- Closes the mouth of a push-in hose fitting, keeps its claw ring in place and guides the release ring that the user presses.
- Datum: the housing's end face, 10.5 mm across, with a 9.4 mm bore.
- The claw ring's rim (9.35 mm outside, 8.7 mm inside) lies 4.9 mm below the datum. It needs 0.1 mm of end play.
- Release ring: neck 7.9 mm across; at its inner end a snap barb of 8.35 mm. Pulled out, the barb's shoulder must be caught 3.25 mm below the datum. It moves 1 mm inward from there, and both neck and barb should be guided.
- A pull on the hose presses the claw ring outward against this part with up to 30 N.
- It stays in for life; the housing's wall is 0.55 mm, of nickel-plated brass, and its bore is H6 before plating.
- 5,000 a year, in oily air.

The ring reaches 4.8 mm into the housing, which leaves the claw ring its 0.1 mm of play. A 10.5 mm flange, 0.6 mm thick, seats on the end face and sets that depth without measuring.

Inside are two bores. The outer one, 8.0 mm, guides the neck; the inner one, 8.45 mm and 1.55 mm long, guides the barb. The step between them lies 3.25 mm below the datum and catches the barb by 0.175 mm a side. With 0.1 mm of play at both places, the release ring can't tilt much.

It is held by a press fit, since the thin housing has no wall for a thread. The outside is 9.41 mm. At the least interference, 0.01 mm, the contact pressure is about 7 MPa, and 7 x 130 mm² x 0.12 gives about 100 N against the hose's 30 N.

Turned from brass C360, with the press diameter and both bores cut in one chucking, then nickel plated. The flange's outer edge is rounded.

CAD program (build123d, mm):

```python
"""Guide ring; z runs outward from its inner end, which lies 4.8 mm below the housing's end face."""

from build123d import *

fitting_d = 10.5
fitting_len = 12.7  # the housing, from its shoulder to its end face; seal_z, back_ring_z, claw_z and guide_ring_z run from that shoulder too
seal_z = 2.1
gland_len = 2.8
ring_seat_d = 9.4  # the housing's bore, which also takes the claw ring and, below it, the back ring on which that rests
back_len = 2.35
back_spigot_len = 0.4
back_ring_z = seal_z + gland_len + back_spigot_len
claw_z = back_ring_z + back_len
claw_t, claw_end_play = 0.15, 0.1
guide_flange_t, guide_flange_edge = 0.6, 0.4
guide_press = 0.01  # H6 on h6: 0.01 to 0.03 tight with the nickel
guide_ring_z = claw_z + claw_t + claw_end_play
guide_ring_len = fitting_len + guide_flange_t - guide_ring_z
guide_bore_d, guide_room_d, guide_room_len = 8, 8.45, 1.55
edge, lead = 0.2, 0.3


def corner(sketch, r, z):
    return sketch.vertices().sort_by_distance((r, z, 0))[0]


r, neck = (ring_seat_d + guide_press) / 2, guide_ring_len - guide_flange_t
with BuildPart() as ring:
    with BuildSketch(Plane.XZ) as section:
        Polygon((guide_room_d / 2, 0), (r - edge / 2, 0), (r, lead), (r, neck), (fitting_d / 2, neck), (fitting_d / 2, guide_ring_len),
                (guide_bore_d / 2 + lead, guide_ring_len), (guide_bore_d / 2, guide_ring_len - lead),
                (guide_bore_d / 2, guide_room_len), (guide_room_d / 2, guide_room_len), align=None)
        fillet(corner(section, fitting_d / 2, guide_ring_len), guide_flange_edge)
    revolve(axis=Axis.Z)

result = ring.part
```
